- Leads a cable loom about 20 mm thick, and 150 l/min of purge air, through the middle of a greased elbow drive. No grease may reach the cables.
- Distances are from the output face of the drive. The output has a 50 mm bore to 42 mm depth, with a recess 71 mm across and 4 mm deep at the face. The arm bolts against this face and has a 46 mm hole.
- A gear with a 53 mm bore spins round the tube at up to 980 rpm, as far as 110 mm.
- A 50 × 72 × 8 lip seal sits in the housing from 113 to 121 mm. The housing's bore beyond it is 54 mm, and its wall ends at 127 mm.
- The tube stands still in the output; the seal turns on it by ±165° at 160°/s. The seal is in place before the tube passes through it.
- 400 a year.

Between a 50 mm seal and the loom there is little room, so the wall is kept to 3 mm. The 44 mm bore leaves about 1,200 mm² round the loom, and the purge air moves at only 2 m/s.

C45 steel, turned from tube, gives the lip a firm, round track. The lip moves at 0.07 m/s. The finish is black oxide, which adds almost no thickness to the press fit.

The tube is pressed into the output's 50 mm bore. A flange 70 mm across and 4 mm thick fills the recess, and the arm's face traps it, so the tube cannot creep out even if the press fit loosens. The gear clears the outside by 1.5 mm all round.

If the outside were 50 mm all the way from the flange to the far end, the lip's track would be forced through the 38 mm long press fit and scored, and grease could then pass the lip. So the outside from 42 mm on is 49.95 mm, which slides through the output's bore and still suits the seal; only the length in the output's bore keeps the press fit.

The length is 129 mm, 2 mm past the housing's wall. The bore has 0.5 mm chamfers at its ends, which take the sharp edge away from the cables. Such a chamfer on the outside is too small for the seal: the end that enters it would still be 49 mm across, and could fold or cut the lip. So the outside of the last 5 mm has a smooth taper down to 46.5 mm. This starts at 124 mm, clear of the seal, and leaves an end face 0.75 mm wide.

CAD program (CadQuery, mm):

```python
"""Elbow cable tube."""

import cadquery as cq

LEAD_IN = 0.5
length, tube = 72, 50
MOTOR_AT = 52
TRACK_PLAY = 0.05  # on the diameter: the seal's track slides through the output's bore
TAPER_DROP, TAPER_L = 3.5, 5  # on the diameter, and along the tube: leads the end into the seal's lip

top = length + MOTOR_AT + 5
flange, seat, bore, press_to = tube / 2 + 10, tube / 2, tube / 2 - 3, length - 30
track, tip = seat - TRACK_PLAY / 2, seat - TAPER_DROP / 2

# Half of the tube, as (radius, z)
profile = [
    (bore + LEAD_IN, 0), (flange - LEAD_IN, 0), (flange, LEAD_IN),
    (flange, 4 - LEAD_IN), (flange - LEAD_IN, 4), (seat, 4),
    (seat, press_to), (track, press_to), (track, top - TAPER_L), (tip, top),
    (bore + LEAD_IN, top), (bore, top - LEAD_IN), (bore, LEAD_IN),
]

result = cq.Workplane("XZ").polyline(profile).close().revolve(360, (0, 0, 0), (0, 1, 0))
```
